Each end of a slider needs a seal that sweeps dust and chips out of two ball raceways before the balls reach them. Heights are from the ball line, widths from the centreline.

- The slider runs in a channel with walls at ±15.5 and its floor at −8.
- Each wall has a groove that fits a 3 mm ball centred at ±15.1, with a slot 1.2 wide at its bottom that reaches out to ±17.5.
- The seal lies on flat plastic faces with four bosses, 3.8 mm across and 0.85 high, at ±11 and ±4.5. A steel plate is screwed down onto the bosses.
- A belt pulley 13 mm wide dips between the two sides to +2.3.
- Other fixed parts pass over the seal, from +9.5 up.
- Oil, grease, 2 m/s; drag should stay low.
- 2,000 a year.

Grease and oil call for NBR. A flat sheet 1 mm thick does the job: the plate stops on the 0.85 mm bosses, so the rubber is squeezed by 0.15 mm whatever the screws' torque.

Only the lips touch the raceways. Each is a 1.65 mm radius about the ball line, 0.15 more than the ball, with a tongue 1.2 mm wide that fills the slot to its bottom. Elsewhere the edge stands 0.2 mm off the walls and 0.4 off the floor, which keeps drag down.

A notch 14 mm wide, cut down to +1.5, lets the pulley pass with 0.8 mm below it and 0.5 on each side.

Under the lower boss holes only 1.15 mm of rubber remains. That is too fine for a steel-rule die, and 2,000 a year does not call for a better one, so the piece is laser-cut.

The part in FreeCAD (millimetres):

```python
"""Wiper."""

import FreeCAD as App
import Part
from FreeCAD import Vector

SIDES = (-1, 1)
CHANNEL_W = 31
FLOOR_Z = 6
BALL_D = 3
BALL_Y = 15.1
BALL_Z = 14
WIRE_SLOT_W, WIRE_SLOT_REACH = 1.2, 2.4  # the slot at the bottom of each raceway's groove: its width, and its reach from the ball line
BAY_Z = 22.5
NEST_W = 14
RETURN_SCREW_Y = 11
RETURN_SCREW_DZ = 4.5
RETURN_SCREWS = [(s * RETURN_SCREW_Y, BALL_Z + k * RETURN_SCREW_DZ) for s in SIDES for k in SIDES]
WIPER_T = 1
BOSS_D = 3.8
LIP_PRESS, WIPER_GAP_Z = 0.15, 15.5  # how far the wiper's lips reach into the raceways' flanks; the belt and idler pass above this level


def rectangle(u0, u1, v0, v1, radius):
    plate = Part.makeBox(u1 - u0, v1 - v0, WIPER_T, Vector(u0, v0, 0))
    return plate.makeFillet(radius, [e for e in plate.Edges if e.BoundBox.ZLength > WIPER_T / 2])


def wiper_plate(setback, hole_d):
    """Seen along the travel, about the ball line."""
    edge, low = CHANNEL_W / 2 - setback, FLOOR_Z + 0.4 - BALL_Z
    plate = rectangle(-edge, edge, low, BAY_Z - BALL_Z, 1)
    plate = plate.cut(rectangle(-NEST_W / 2, NEST_W / 2, WIPER_GAP_Z - BALL_Z, BAY_Z, 0.5))
    lips = []
    for s in SIDES:
        y = s * BALL_Y
        lips.append(Part.makeCylinder(BALL_D / 2 + LIP_PRESS, WIPER_T, Vector(y, 0, 0)))
        lips.append(rectangle(y - WIRE_SLOT_REACH, y + WIRE_SLOT_REACH, -WIRE_SLOT_W / 2, WIRE_SLOT_W / 2, 0.3))
    plate = plate.multiFuse(lips).removeSplitter()
    for y, z in RETURN_SCREWS:
        plate = plate.cut(Part.makeCylinder(hole_d / 2, WIPER_T, Vector(y, z - BALL_Z, 0)))
    return plate


result = wiper_plate(0.2, BOSS_D + 0.1)
Part.show(result)
```
